A small furnace stands on four of these feet above the floor pan of an etching machine. All radii are from the furnace's axis, and heights from the pan.

- Below: an M5 stud at radius 199 mm, with a weld flange 6.5 mm across and 1 mm high. Its nut, with a flange 11.8 mm across, goes on from above, after the furnace has been lowered over the studs.
- Above: the furnace's flat underside at 61.3 mm, with two M5 screws at radius 160 mm, 14 mm to either side.
- The furnace's rim hangs down to 46 mm, and the nuts inside it reach in to radius 180.1 mm.
- Load: 155 N, if the furnace rocks on two feet.
- A 5 mm sensor lead must be tied to it at least 20 mm above the pan.
- Alkaline vapour and drips. 48 a year.

The stud lies outside the furnace and the screws lie under it, so the natural shape is a Z: a toe outward, an upright, and a top turned inward. One 50 mm strip of 2.66 mm steel, laser-cut and folded twice, gives it without a weld.

The upright's outer face is at radius 179 mm, which clears the rim's nuts by 1 mm. The toe has an 8 mm hole. It passes the stud's flange, so the toe lies flat, and leaves a little play for centring the furnace.

For the lead, two slots 9 × 3 mm at heights of 23 and 33 mm leave a bridge for a cable tie. They are also the weakest place. With the load coming up through the stud, 21 mm outside the upright, 155 × 21 = 3.3 N m on the remaining 41 mm makes under 70 N/mm². Powder coat protects the steel.

The model, in build123d:

```python
"""Furnace leg."""

from build123d import *

PAN = 2.66
PLATE = 3.04
CLEAR = {3: 3.4, 4: 4.5, 5: 5.5, 6: 6.6, 8: 9}  # clearance holes
UP = (0, 0, 1)
DOWN = (0, 0, -1)
SIDES = (-1, 1)
LOW = (Align.CENTER, Align.CENTER, Align.MIN)
RAIL_Z = 636
DECK_Z = RAIL_Z + PLATE
BRIDGE_PITCH = 10
BRIDGE_SLOT = (9, 3)
FURNACE_Z = 685
PAN_LIP = 18
BASE_PAN_H = PAN_LIP
STAND_W, STAND_R, STAND_TOE, STAND_TOP, STAND_HOLE_R, STAND_SCREW_R, STAND_SCREWS = 50, 179, 212, 148, 199, 160, 28
STAND_TIE_H = 28  # a bridge in each leg, for the tie that keeps a probe's lead off the deck
STAND_HOLE = 8  # passes the flange of a stud on the deck
STAND_H = FURNACE_Z + BASE_PAN_H - PAN - DECK_Z


def at(point, way=UP):
    """The place whose z axis points along way."""
    return Plane(origin=point, z_dir=way).location


def boss(places, d, length, way=UP, mode=Mode.ADD):
    with Locations(*[at(p, way) for p in places]):
        Cylinder(d / 2, length, align=LOW, mode=mode)


def drill(places, d, depth, way=UP):
    boss(places, d, depth, way, Mode.SUBTRACT)


def slots(places, length, width, depth, plane=Plane.XY, angle=0):
    with BuildSketch(plane) as cuts:
        with Locations(*places):
            SlotOverall(length, width, rotation=angle)
    extrude(cuts.sketch, amount=depth, mode=Mode.SUBTRACT)


def folded(line, t, plane):
    """The section of a bent sheet whose middle runs through the corners of line."""
    points = [Vector(p) for p in line]
    normals = [Vector(UP).cross(b - a).normalized() for a, b in zip(points, points[1:])]
    mitres = [normals[0], *((m + n) / (1 + m.dot(n)) for m, n in zip(normals, normals[1:])), normals[-1]]
    faces = {side: [p + m * (side * t / 2) for p, m in zip(points, mitres)] for side in SIDES}
    with BuildSketch(plane) as section:
        Polygon(*faces[-1], *faces[1][::-1], align=None)
        for k in range(1, len(points) - 1):
            for side in SIDES:
                inside = side * normals[k - 1].cross(normals[k]).Z > 0
                fillet(section.vertices().sort_by_distance(faces[side][k])[0], t if inside else 2 * t)
    return section.sketch


t = PAN
with BuildPart() as p:
    line = [(STAND_TOE, t / 2), (STAND_R - t / 2, t / 2), (STAND_R - t / 2, STAND_H - t / 2), (STAND_TOP, STAND_H - t / 2)]
    extrude(folded(line, t, Plane.XZ), amount=STAND_W / 2, both=True)
    drill([(STAND_HOLE_R, 0)], STAND_HOLE, t)
    slots([(0, STAND_TIE_H + s * BRIDGE_PITCH / 2) for s in SIDES], *BRIDGE_SLOT, -t, Plane.YZ.offset(STAND_R))
    drill([(STAND_SCREW_R, s * STAND_SCREWS / 2, STAND_H) for s in SIDES], CLEAR[5], t, DOWN)

result = p.part
```
